The column is the spine of a petrol spraying hexacopter. It joins two hub plates to a brace hub below them, and carries the supply leads up from the batteries.

Heights are from its lower end. Three collars bored 60.4 mm slide over it. Each is held by three M5 screws from outside, at 0, 120 and 240 degrees, at heights 48, 282 and 338. The upper plate's top face is at 360, and nothing may stand above it. Six leads, 4 to 7 mm thick, enter at the bottom through a cable bush for a 50 mm hole, pressed into the bore, and leave at height 310 through three cable bushes for 24 mm holes, at 60, 180 and 300 degrees.

Worst loads come from the braces: 1.0 kN sideways at height 14 when one arm pulls alone, or 1.9 kN upward when all six pull. Spray mist reaches it. We build 60 a year.

A tube does both jobs, spine and cable duct. I use 6061-T6, 60 mm outside and 360 mm long, which slides into the collars with 0.4 mm to spare.

The wall is 5 mm because the collar screws thread straight into it: that gives an M5 thread one diameter of length, and no nut has to be held inside a long tube. Strength asks for less. The side load bends the column at the middle collar's screws, 268 mm above it: 268 N m on 11 cm³ is about 24 MPa, and under 30 MPa with the screw hole taken out.

The three 24 mm cable ways sit between the two upper collars, where the moment has fallen by half, and 60 degrees away from the screw holes. The 50 mm bore leaves ample room for six leads.

The tube is sawn to length, then drilled and tapped in one jig so that all nine threads line up with their collars. Anodising keeps the spray off.

The part in build123d (millimetres):

```python
"""Column."""

import math
from collections import namedtuple
from build123d import *

ARM_Z = 560
CLAMP_H = 47
PLATE_T = 3
DECK_Z, FLOOR_Z = ARM_Z + CLAMP_H + PLATE_T, ARM_Z - CLAMP_H - PLATE_T
COLUMN_D = 60
COLUMN_WALL = 5
COLUMN_Z = 250
COLLAR_SCREW = 19
HUB_SCREW = 48
COLUMN_WAY_D = 24
Z = Vector(0, 0, 1)
PITCH = {2.5: 0.45, 3: 0.5, 4: 0.7, 5: 0.8, 6: 1, 8: 1.25, 10: 1}
Drilling = namedtuple("Drilling", "d at along depth kind")  # kind: drill, ream or tap, through or "blind"


def hole(d, at, along, depth, kind="drill"):
    return Drilling(d, Vector(at), Vector(along), depth, kind)


def polar(r, angle, z=0):
    return Vector(r * math.cos(math.radians(angle)), r * math.sin(math.radians(angle)), z)


def toward(at, along):
    return Location(Plane(Vector(at), z_dir=Vector(along)))


def boss(d, at, along, length, mode=Mode.ADD):
    with Locations(toward(at, along)):
        Cylinder(d / 2, length, align=(Align.CENTER, Align.CENTER, Align.MIN), mode=mode)


def bore(d, at, along, length):
    boss(d, at, along, length, Mode.SUBTRACT)


def turned(points, mode=Mode.ADD):
    """Revolves a section of (radius, z) about Z."""
    revolve(Face(Wire.make_polygon([(r, 0, z) for r, z in points])), Axis.Z, mode=mode)


def pilot_depth(h):
    return h.depth + 2.5 * PITCH[h.d]


def drill_tip(h):
    with BuildPart() as drill:
        turned([(0, -1), (h.d / 2, -1), (h.d / 2, h.depth), (0, h.depth + 0.3 * h.d)])
    return toward(h.at, h.along) * drill.part


def drilled(holes):
    for h in holes:
        if h.kind == "blind drill":
            add(drill_tip(h), mode=Mode.SUBTRACT)
        else:
            bore(h.d, h.at, h.along, h.depth)
        if h.kind == "blind tap":
            bore(h.d - PITCH[h.d], h.at, h.along, pilot_depth(h))


SEAT_SCREW_Z = (FLOOR_Z + PLATE_T + COLLAR_SCREW, DECK_Z - PLATE_T - COLLAR_SCREW)
THIRDS = (0, 120, 240)
COLUMN_HOLES = [hole(5, polar(COLUMN_D / 2, a, z - COLUMN_Z), -polar(1, a), 7, "tap") for a in THIRDS for z in (COLUMN_Z + HUB_SCREW, *SEAT_SCREW_Z)]
COLUMN_HOLES += [hole(COLUMN_WAY_D, polar(COLUMN_D / 2, a + 60, ARM_Z - COLUMN_Z), -polar(1, a + 60), 10) for a in THIRDS]  # cable ways
d = COLUMN_D
inside = COLUMN_D - 2 * COLUMN_WALL
length = DECK_Z - COLUMN_Z
holes = COLUMN_HOLES
start = 0

with BuildPart() as piece:
    boss(d, (0, 0, start), Z, length)
    if inside:
        bore(inside, (0, 0, start), Z, length)
    drilled(holes)

result = piece.part
```
